The rear body of a servo motor shelters the encoder from brake dust and carries two cable connectors on top. Datum: front joint face on the axis, z rearward, y up.

- Length 43.2 mm, 70 mm square; top face flat at y = 35 mm.
- Front: centres in a 63.5 mm register whose floor lies at z = -3.4; M3 screws at x = ±26.9, y = ±10.9 mm. A nut 18.5 mm over corners turns up to z = -0.8.
- Shaft seal 8 x 15 x 3 mm in the front wall.
- Three plugs, 4.4 x 9.8 mm in soft grommets, pass the wall at radius 26.4 mm, at 45, 225 and 315 degrees.
- Encoder 37 mm across from z = 9.8. Its holder is screwed down at (±23, 0), z = 8; an earth lug at (0, 23), z = 8, on bare metal.
- Connectors centred at x = ±18, z = 21.2 mm; M3 screws on a 26 mm square, leads through 12 mm holes.
- Rear cover: M3 screws at x, y = ±29.5 mm.
- Yearly need: 5,000.

With one wall, three posts and many bosses in a box open to the rear, this is a die casting in A380. The front spigot, joint faces and seal seat are turned. The sides keep 0.75 degrees of draft, but the connectors need a true flat, so the top is cast with extra metal and milled.

The front wall is 3 mm thick, with a 52 mm recess ahead of it that clears the turning nut. A hub round the shaft hole gives the seal a seat 4.2 mm deep. The plug windows are cored, and their 6 degree sides let the grommets wedge in.

Three posts rise to z = 8 and are spot-faced, so the earth lug meets bare aluminium. The 3.2 mm top wall is too thin for 6 mm of M3 thread. The outer connector screws therefore run into the corner bosses, and the inner ones into two ribs 5.4 mm wide. All four corner bosses take the cover screws.

The model, in FreeCAD:

```python
"""Encoder housing."""

import FreeCAD as App
import Part
from FreeCAD import Vector
from math import cos, radians, sin, sqrt, tan

SQUARE, CORNER_R = 70, 6
HALF = SQUARE / 2
BRAKE_JOINT_AT = 142
COVER_JOINT_AT = 186
SPIGOT_PLAY = 0.04
LEAD_IN = 0.5
GASKET_GAP = 0.8
CORNER_SCREWS = 59  # square of the cover screws
STOCK, WALL, CORE_DRAFT, BOSS_DRAFT, CAST_R = 0.5, 3.2, 1.5, 3, 1  # die castings
ROOM, ROOM_R, FLOOR_R = SQUARE - 2 * WALL, 2.1, 0.8
M3 = 3
M3_CORE = 2.5
M3_CLEAR = 3.4
M3_THREAD = 6
M3_DRILL = 7
REGISTER_D = 63.5
REGISTER_DEEP = 2.6
JOINT_SCREW_R = 29
JOINT_SCREW_ANGLE = 22
JOINT_SCREWS = (2 * JOINT_SCREW_R * cos(radians(JOINT_SCREW_ANGLE)), 2 * JOINT_SCREW_R * sin(radians(JOINT_SCREW_ANGLE)))
POWER_SIDE, SIGNAL_SIDE, BRAKE_SIDE = 315, 225, 45  # angles of the three lead ways
LEAD_WAYS = (POWER_SIDE, BRAKE_SIDE, SIGNAL_SIDE)
WALL_WINDOW = (8, 13.6, 2.5)  # width, length and corner radius of the windows in the front wall, which pass the plugs
LEAD_WAY_R = 26.4
ENCODER_HOUSING_AT = BRAKE_JOINT_AT + GASKET_GAP
ENCODER_HOUSING_L, ENCODER_HOUSING_DRAFT, TOP_R = COVER_JOINT_AT - ENCODER_HOUSING_AT, 0.75, 2
REGISTER_L = REGISTER_DEEP + GASKET_GAP
ENCODER_WALL, WALL_RECESS_D, WALL_HOLE_D, WALL_HUB_D, WALL_HUB_H = 3, 52, 11.5, 21, 5.5
DUST_SEAL, DUST_SEAL_DEEP = (8, 15, 3), 4.2  # between brake and encoder
POST_R, POST_D, POST_H = 23, 7.5, 8  # two posts for the tether and one for the earth lug
POSTS = [(POST_R, 0), (0, POST_R), (-POST_R, 0)]
COVER_BOSS, TOP_RIB_W, LEAD_HOLE_D = 8.5, 5.4, 12
SWIVEL_AT, SWIVEL_X = 164, 18
BASE_SCREWS = 26
UP, DOWN = Vector(0, 0, 1), Vector(0, 0, -1)


def section(*points):
    """A half section (radius, z), revolved about z."""
    corners = [Vector(r, 0, z) for r, z in points]
    return Part.Face(Part.makePolygon(corners + corners[:1])).revolve(Vector(), UP, 360)


def rounded(points, z):
    """A closed wire at height z with square corners (x, y, fillet)."""
    corners = []
    for i, (x, y, radius) in enumerate(points):
        corner = Vector(x, y, z)
        last, following = points[i - 1], points[(i + 1) % len(points)]
        back = (Vector(last[0], last[1], z) - corner).normalize()
        ahead = (Vector(following[0], following[1], z) - corner).normalize()
        middle = corner + (back + ahead) * (radius * (1 - sqrt(0.5)))
        corners.append((corner + back * radius, middle, corner + ahead * radius))
    edges = []
    for i, (start, middle, end) in enumerate(corners):
        edges.append(Part.LineSegment(corners[i - 1][2], start).toShape())
        edges.append(Part.Arc(start, middle, end).toShape())
    return Part.Wire(edges)


def drills(diameter, depth, places, direction=DOWN):
    return [Part.makeCylinder(diameter / 2, depth, place, direction) for place in places]


def boss(diameter, height, x, y):
    """A drafted boss on the front wall."""
    radius = diameter / 2
    return Part.makeCone(radius, radius - height * tan(radians(2 * BOSS_DRAFT)), height, Vector(x, y, ENCODER_WALL))


def grid(width, height):
    return [(sx * width / 2, sy * height / 2) for sx, sy in ((1, 1), (-1, 1), (-1, -1), (1, -1))]


CORNERS = grid(CORNER_SCREWS, CORNER_SCREWS)
CONNECTOR_SCREWS = [(side * SWIVEL_X + x, SWIVEL_AT + y) for side in (-1, 1) for x, y in grid(BASE_SCREWS, BASE_SCREWS)]


def room_outline(z, inset):
    wall, end = ROOM / 2 - inset, HALF - COVER_BOSS - inset
    rib_x = SWIVEL_X - BASE_SCREWS / 2
    near, far = rib_x - TOP_RIB_W / 2 - inset, rib_x + TOP_RIB_W / 2 + inset
    room_r, rib_r = ROOM_R - inset, 2 + inset
    boss_r = COVER_BOSS - (SQUARE - CORNER_SCREWS) / 2 + inset
    right = [
        (end, -wall, room_r), (end, -end, boss_r), (wall, -end, room_r),
        (wall, end, room_r), (end, end, boss_r), (end, wall, room_r),
        (far, wall, room_r), (far, end, rib_r), (near, end, rib_r), (near, wall, room_r),
    ]
    return rounded(right + [(-x, y, radius) for x, y, radius in reversed(right)], z)


def cored_room(rear):
    """The room in a square casting, less its corner bosses and its ribs."""
    inset = (rear - ENCODER_WALL) * tan(radians(CORE_DRAFT))
    room = Part.makeLoft([room_outline(ENCODER_WALL, inset), room_outline(rear, 0)], True, True)
    return room.makeFillet(FLOOR_R, [e for e in room.Edges if e.CenterOfMass.z < ENCODER_WALL + 0.01])


def wall_window_cores():
    width, length, radius = WALL_WINDOW
    front = -REGISTER_L - STOCK
    inset = (ENCODER_WALL - front) * tan(radians(2 * BOSS_DRAFT))

    def window(z, inset):
        corners = grid(width - 2 * inset, length - 2 * inset)
        return rounded([(x, y, radius - inset) for x, y in corners], z)

    core = Part.makeLoft([window(front, inset), window(ENCODER_WALL, 0)], True, True)
    core = core.translated(Vector(LEAD_WAY_R, 0, 0))
    return [core.rotated(Vector(), UP, side) for side in LEAD_WAYS]


def encoder_housing_casting():
    rear, front, spigot, recess = ENCODER_HOUSING_L + STOCK, -REGISTER_L - STOCK, REGISTER_D / 2 + STOCK, WALL_RECESS_D / 2
    top_stock = STOCK + ENCODER_HOUSING_L * tan(radians(ENCODER_HOUSING_DRAFT)) / 2

    def outline(z):
        inset = (rear - z) * tan(radians(ENCODER_HOUSING_DRAFT))
        side, top = HALF - inset, HALF + top_stock - inset
        corner_r, top_r = CORNER_R - inset, TOP_R - inset
        return rounded([(-side, -side, corner_r), (side, -side, corner_r), (side, top, top_r), (-side, top, top_r)], z)

    casting = Part.makeLoft([outline(-STOCK), outline(rear)], True, True)
    casting = casting.fuse(Part.makeCone(spigot, spigot + 0.2, -front, Vector(0, 0, front))).removeSplitter()
    hollow = Part.makeCone(recess, recess - 0.3, -front, Vector(0, 0, front))
    hollow = hollow.makeFillet(CAST_R, [e for e in hollow.Edges if e.CenterOfMass.z > -0.01])
    casting = casting.cut(hollow).cut(cored_room(rear))
    posts = [boss(POST_D, POST_H + STOCK - ENCODER_WALL, x, y) for x, y in POSTS]
    # Hub with the cored seat of the dust seal
    hub = boss(WALL_HUB_D, WALL_HUB_H - ENCODER_WALL, 0, 0)
    casting = casting.fuse(posts + [hub]).removeSplitter()
    seat, hole, floor = DUST_SEAL[1] / 2, WALL_HOLE_D / 2, DUST_SEAL_DEEP - STOCK
    casting = casting.cut(section((0, 0), (seat - 0.3, 0), (seat - 0.7, floor), (hole, floor), (hole + 0.2, WALL_HUB_H), (0, WALL_HUB_H)))
    return casting.cut(wall_window_cores())


spigot = (REGISTER_D - SPIGOT_PLAY) / 2
screws = [Vector(x, HALF, y - ENCODER_HOUSING_AT) for x, y in CONNECTOR_SCREWS]
corners = [Vector(x, y, ENCODER_HOUSING_L) for x, y in CORNERS]
housing = encoder_housing_casting()

# Front face and spigot, rear face, connector face
housing = housing.cut(section((SQUARE, 0), (spigot, 0), (spigot, LEAD_IN - REGISTER_L), (spigot - LEAD_IN, -REGISTER_L), (0, -REGISTER_L), (0, -2 * REGISTER_L), (SQUARE, -2 * REGISTER_L)))
seat = DUST_SEAL[1] / 2
housing = housing.cut(section((0, 0), (seat + LEAD_IN, 0), (seat, LEAD_IN), (seat, DUST_SEAL_DEEP), (0, DUST_SEAL_DEEP)))
housing = housing.common(Part.makeBox(2 * SQUARE, SQUARE + HALF, SQUARE + ENCODER_HOUSING_L, Vector(-SQUARE, -SQUARE, -SQUARE)))
housing = housing.cut(drills(M3_CLEAR, ENCODER_WALL + REGISTER_L, [Vector(x, y, ENCODER_WALL) for x, y in grid(*JOINT_SCREWS)]))

# The posts are spot-faced and stay bare, for the earth lug and the tether
housing = housing.cut(drills(POST_D - STOCK, STOCK, [Vector(x, y, POST_H) for x, y in POSTS], UP))
housing = housing.cut(drills(M3, POST_H, [Vector(x, y, 0) for x, y in POSTS], UP))
housing = housing.cut(drills(M3, M3_THREAD, corners))
housing = housing.cut(drills(M3_CORE, M3_DRILL, corners))

inward = Vector(0, -1, 0)
lead_holes = [Vector(side * SWIVEL_X, HALF, SWIVEL_AT - ENCODER_HOUSING_AT) for side in (-1, 1)]
housing = housing.cut(drills(LEAD_HOLE_D, COVER_BOSS, lead_holes, inward))
housing = housing.cut(drills(M3, M3_THREAD, screws, inward))
housing = housing.cut(drills(M3_CORE, M3_DRILL, screws, inward))

result = housing.removeSplitter()
Part.show(result)
```
